A console's support arm ends in a nose of 3 mm steel sheet, open at the top. Seen from above, its inside is a half circle of 27 mm radius about the pivot axis, carried on by straight sides 54 mm apart for 30 mm, to where the arm begins. This part closes the nose flush with its upper edge and keeps the thin sheet in shape. During assembly a thrust washer and a flanged sleeve, both 38 mm across, and a screw with a 24 mm head go down through it on the pivot axis. The console itself hangs on another plate, 104 mm below this one. 100 are needed a year.

This is a lid that must stay open in the middle. It is laser-cut from S235 plate, which gives the D-shaped outline and the hole in one operation and welds to the nose.

The outline fills the nose but for 0.3 mm all round: a 26.7 mm radius, then 29.7 mm of straight sides, 53.4 mm apart. The plate still locates itself, to 0.3 mm, and a weld round the edge bridges the gap and can be dressed flush. A plate of exactly the nose's inside size would have no play for the tolerances of cutting and bending, and a nose that comes out tight wouldn't take it.

The hole is 40 mm, so the 38 mm washer and sleeve drop through with 1 mm all round, and a long key reaches the screw later without taking anything apart. That leaves a ring only 6.7 mm wide round the front. The plate is therefore 8 mm thick, much stiffer than the 3 mm sheet that it holds, so the nose can't go oval under the weld's heat or a knock.

The model, in CadQuery:

```python
"""Knuckle top."""

import cadquery as cq

POST = (60, 120)
ARM_PLATE_T = 8
NOSE_T = 3
NOSE_PLAY = 0.3  # all round, for the tolerances of cutting and bending; the weld bridges it
THRUST_WASHER = (22, 38, 1.5)


def nose_plate(hole):
    r = POST[0] / 2 - NOSE_T - NOSE_PLAY
    front = POST[0] / 2 - NOSE_PLAY
    return (
        cq.Workplane("XY")
        .moveTo(-r, 0)
        .threePointArc((0, -r), (r, 0))
        .lineTo(r, front)
        .lineTo(-r, front)
        .close()
        .moveTo(0, 0)
        .circle(hole / 2)
        .extrude(ARM_PLATE_T)
    )


plate = nose_plate(THRUST_WASHER[1] + 2)

result = plate
```
